A router's vertical slide hangs from this plate's screw and runs on two shafts that end in it. The datum is the rear top edge of the upright back plate, at its middle, y negative to the front. The back plate is 140 wide and 16 thick, with M6 threads at x = 0 and ±60 and dowels at ±40, all at y = -8. The 20 mm shafts stand at (±50, -38) and rise 12.5 mm, give or take their cut length.

The screw's cartridge, with a 49 mm pilot 20 mm long and a 60 mm square flange, sits at (0, -47) with M5 screws on a 47.14 mm square. M4 buffers hang at (±32, -58). A home switch with its face at y = -54 stands at x = -58 on two M3 screws, 11 mm apart at y = -25, and a 20 mm wide flag rises past it at y = -56. The screw pushes up with 1050 N at most. 300 a year.

The shaft seats and the screw's bore must agree in position, so they are cut in one set-up from a 6061 block. The plate is 20 mm thick, the length of the cartridge's pilot.

At the edges it is only 54 mm deep, which lets the flag pass. A nose 72 mm wide runs on to 82 mm and carries the whole motor flange, which ends at 77 mm, with both buffers under it.

Pushed up by 1050 N, the plate pries about the rear edge: 1050 × 47 / 8 / 3 = 2.1 kN in each M6, if the shafts give no help. On the line of the screws, where about 94 mm of width is left between the holes, the bending stress is 1050 × 39 / (94 × 20² / 6) = 6.5 MPa.

The shaft seats are blind and 13.5 mm deep, 1 mm more than the shafts need, and M5 set screws from the sides lock them. One dowel has a reamed hole, the other a short slot.

The part in FreeCAD (millimetres):

```python
"""Top plate."""

import FreeCAD as App
import Part
from FreeCAD import Vector

PITCH = {3: 0.5, 4: 0.7, 5: 0.8, 6: 1, 8: 1.25, 16: 2}
CLEARANCE = {3: 3.4, 4: 4.5, 5: 5.5, 6: 6.6, 8: 9}
COUNTERBORE = {4: 8, 5: 10, 6: 11, 8: 14}
DOWEL_D, DOWEL_L, REAM_SHORT = 6, 20, 0.5  # the reamer stops short of the drill
DOWEL_SLOT = 7  # length of the slot that takes the second dowel of each pair
LEAD_IN = 0.5  # chamfer on bores and spigots
SHAFT_D = 20
MOTOR_HOLES = 47.14
CARTRIDGE_PILOT = 49
TOP_BUFFER_M, TOP_BUFFER_STUD = 4, 6
Z_BUFFER_X, Z_BUFFER_Y = 32, -58
CARRIAGE_W = 140
BACK_T, BACK_FOOT, BACK_TOP = 16, -64, 215
TOP_T, PLATE_R, PLATE_SINK = 20, 3, 6.5
PLATE_SCREWS, PLATE_DOWELS = (-60, 0, 60), (-40, 40)
TOP_DEEP = 54
NOSE_DEEP = 82
NOSE_W = 72
NOSE_R = 7
Z_SCREW_Y, Z_SHAFT_X, Z_SHAFT_Y, Z_SHAFT_L = -47, 50, -38, 304
Z_SHAFT_ROOM = 1  # over each shaft, for the tolerance of its cut length
SENSOR_HOLES = 11
SENSOR_HOLES_AT = 29
Z_SENSOR_X = -58
X, Z = Vector(1, 0, 0), Vector(0, 0, 1)
SIDES = (-1, 1)

SHAFT_SEAT = (Z_SHAFT_L - BACK_TOP + BACK_FOOT) / 2
SHAFT_WALL = CARRIAGE_W / 2 - Z_SHAFT_X - SHAFT_D / 2


def grid(w, h, x=0, y=0):
    return [(x + a * w / 2, y + b * h / 2) for a in SIDES for b in SIDES]


def drilled(d, depth, way, points):
    return [Part.makeCylinder(d / 2, depth, Vector(*p), way) for p in points]


def tapped(m, depth, way, points, through=False):
    holes = drilled(m, depth, way, points)
    if not through:
        holes += drilled(m - PITCH[m], depth + 3 * PITCH[m], way, points)
    return holes


def clearance(m, depth, way, points, sink):
    return drilled(CLEARANCE[m], depth, way, points) + drilled(COUNTERBORE[m], sink, way, points)


def dowel_slot(at, depth):
    r, half = DOWEL_D / 2, (DOWEL_SLOT - DOWEL_D) / 2
    a, b = Vector(-half, -r, 0), Vector(half, -r, 0)
    c, d = Vector(half, r, 0), Vector(-half, r, 0)
    wire = Part.Wire([
        Part.LineSegment(a, b).toShape(),
        Part.Arc(b, Vector(half + r, 0, 0), c).toShape(),
        Part.LineSegment(c, d).toShape(),
        Part.Arc(d, Vector(-half - r, 0, 0), a).toShape(),
    ])
    return Part.Face(wire).extrude(Z * depth).translated(Vector(*at))


def located(first, second):
    """Seats for a pair of dowels that stand in another piece: a reamed hole, and a slot that points at it and takes up the scatter of their distance."""
    depth = DOWEL_L / 2 + 1
    return [
        *drilled(DOWEL_D, depth, Z, [first]),
        *drilled(DOWEL_D - 0.2, depth + REAM_SHORT, Z, [first]),
        dowel_slot(second, depth),
    ]


def upright_edges(shape, corners):
    middles = [Vector(x, y, TOP_T / 2) for x, y in corners]
    return [e for e in shape.Edges if any(e.CenterOfMass.distanceToPoint(m) < 1e-4 for m in middles)]


def top_blank():
    half, nose = CARRIAGE_W / 2, NOSE_W / 2
    corners = [(half, 0), (-half, 0), (-half, -TOP_DEEP), (-nose, -TOP_DEEP), (-nose, -NOSE_DEEP), (nose, -NOSE_DEEP), (nose, -TOP_DEEP), (half, -TOP_DEEP)]
    outline = Part.makePolygon([Vector(x, y, 0) for x, y in corners + corners[:1]])
    blank = Part.Face(outline).extrude(Z * TOP_T)
    inner = [(x, y) for x, y in corners if (abs(x), y) == (nose, -TOP_DEEP)]
    outer = [c for c in corners if c not in inner]
    blank = blank.makeFillet(NOSE_R, upright_edges(blank, inner))
    return blank.makeFillet(PLATE_R, upright_edges(blank, outer))


# Bores and dowel seats, all with a lead-in on the underside
BORES = [
    *located(*[(x, -BACK_T / 2, 0) for x in PLATE_DOWELS]),
    *drilled(SHAFT_D, SHAFT_SEAT + Z_SHAFT_ROOM, Z, [(side * Z_SHAFT_X, Z_SHAFT_Y, 0) for side in SIDES]),
    *drilled(CARTRIDGE_PILOT, TOP_T, Z, [(0, Z_SCREW_Y, 0)]),
]
plate = top_blank().cut(BORES)
underside = [f for f in plate.Faces if abs(f.CenterOfMass.z) < 1e-4][0]
rims = [e for w in underside.Wires if not w.isSame(underside.OuterWire) for e in w.Edges]
plate = plate.makeChamfer(LEAD_IN, rims)

# Screw holes and taps
SCREW_HOLES = clearance(6, TOP_T, -Z, [(x, -BACK_T / 2, TOP_T) for x in PLATE_SCREWS], PLATE_SINK)
BUFFER_TAPS = tapped(TOP_BUFFER_M, TOP_BUFFER_STUD + 1, Z, [(side * Z_BUFFER_X, Z_BUFFER_Y, 0) for side in SIDES])
SET_TAPS = []
for side in SIDES:
    SET_TAPS += tapped(5, SHAFT_WALL + 1, X * -side, [(side * CARRIAGE_W / 2, Z_SHAFT_Y, SHAFT_SEAT / 2)], True)
MOTOR_TAPS = tapped(5, TOP_T, -Z, [(x, y, TOP_T) for x, y in grid(MOTOR_HOLES, MOTOR_HOLES, y=Z_SCREW_Y)], True)
SENSOR_TAPS = tapped(3, 9, -Z, [(Z_SENSOR_X + side * SENSOR_HOLES / 2, SENSOR_HOLES_AT - TOP_DEEP, TOP_T) for side in SIDES])
plate = plate.cut(SCREW_HOLES + BUFFER_TAPS + SET_TAPS + MOTOR_TAPS + SENSOR_TAPS)

result = plate
Part.show(result)
```
